- Turns a robot's head through a friction clutch, and must slip when someone forces the head.
- z = 0 is the underside of the spindle's 56 mm flange; the gear hangs below it, round a 33 mm seat.
- Driving pinion: brass, 20 teeth, module 1, 20°, its axis 40 mm away, teeth from z = -7 to 0. Ratio 3:1.
- A steel plate, 50 mm across and 1.5 thick, presses the gear up against the flange with 300 N. Its springs are 3.5 mm high when pressed and stand on a seat at z = -7.5.
- A fixed housing begins at z = -8.
- Drive torque 1.9 N·m, slip at 3 N·m. Range 60° each way at 70°/s.
- The clutch faces run dry, and the gear should be quiet near people.
- Quantity: 1,000 a year.

Ratio and distance fix 60 teeth of module 1. Acetal runs quietly on brass without grease, which must stay off the clutch. The blank is turned and the teeth are hobbed.

Slip limits the tooth force to 3 / 0.03 = 100 N. With 7 mm of face width the root sees 100 / (7 x 1 x 0.42) = 34 MPa, about half of what acetal yields at.

Plate and springs take 5 mm of the 7.5 mm between flange and spring seat, so the clamped web is 2.5 mm thick. It lies at the top of the gear. Below it a recess 51.2 mm across and 4.5 mm deep takes the plate with 0.6 mm all round. This leaves a rim 3.15 mm thick under the tooth roots.

The bore is 33.1 mm, so the gear is centred on its seat but turns freely when it slips.

CAD program (build123d, mm):

```python
"""Pan gear. The clutch's plate and washers lie in its recess. Here z = 0 is the gear's underside, which is z = -7 in the brief; the flange is at z = 7."""

import math
from build123d import *

MODULE = 1
PAN_TEETH = 60
GEAR_W = 7
GEAR_SEAT_D = 33
GEAR_WEB = 2.5
PAN_PLATE = (50, 1.5)


def polar(r, degrees):
    return r * math.cos(math.radians(degrees)), r * math.sin(math.radians(degrees))


def outline(points, plane=Plane.XZ):
    """A closed sketch. A pair of points in the list is an arc: through the first, to the second."""
    with BuildSketch(plane) as sketch:
        with BuildLine():
            here = points[0]
            for point in [*points[1:], points[0]]:
                if isinstance(point[0], tuple):
                    ThreePointArc(here, *point)
                    here = point[1]
                elif point != here:
                    Line(here, point)
                    here = point
        make_face()
    return sketch.sketch


def chamfered(points):
    """A half section (radius, z); a third number chamfers that corner."""
    corners = []
    for a, b, c in zip([points[-1], *points], points, [*points[1:], points[0]]):
        here = Vector(b[:2])
        corners += [tuple(here + (Vector(p[:2]) - here).normalized() * b[2])[:2] for p in (a, c)] if len(b) > 2 else [b]
    return corners


def turned(*points):
    return outline(chamfered(points))


BACKLASH = 0.1


def teeth(count, z=0, turn=0):
    """Involute teeth of 20 degrees, the first one on x."""
    pitch = MODULE * count / 2
    base, root, tip = pitch * math.cos(math.radians(20)), pitch - 1.25 * MODULE, pitch + MODULE

    def half(r):
        unwound = [math.tan(a) - a for a in (math.radians(20), math.acos(min(base / r, 1)))]
        return math.degrees((math.pi * MODULE - 2 * BACKLASH) / 4 / pitch + unwound[0] - unwound[1])

    mid, points = pitch - 0.2 * MODULE, []
    for a in (turn + 360 * k / count for k in range(count)):
        points += [polar(root, a - half(root) * 1.08), (polar(mid, a - half(mid)), polar(tip, a - half(tip))),
                   polar(tip, a + half(tip)), (polar(mid, a + half(mid)), polar(root, a + half(root) * 1.08))]
    return outline(points, Plane.XY.offset(z))


def gear_section(tip):
    bore, recess, web = GEAR_SEAT_D / 2 + 0.05, PAN_PLATE[0] / 2 + 0.6, GEAR_W - GEAR_WEB
    return [(recess, 0, 0.3), (tip, 0), (tip, GEAR_W), (bore, GEAR_W, 0.4), (bore, web), (recess, web)]


with BuildPart() as gear:
    extrude(teeth(PAN_TEETH), amount=GEAR_W, dir=(0, 0, 1))
    revolve(turned(*gear_section(MODULE * PAN_TEETH)), Axis.Z, mode=Mode.INTERSECT)

result = gear.part
```
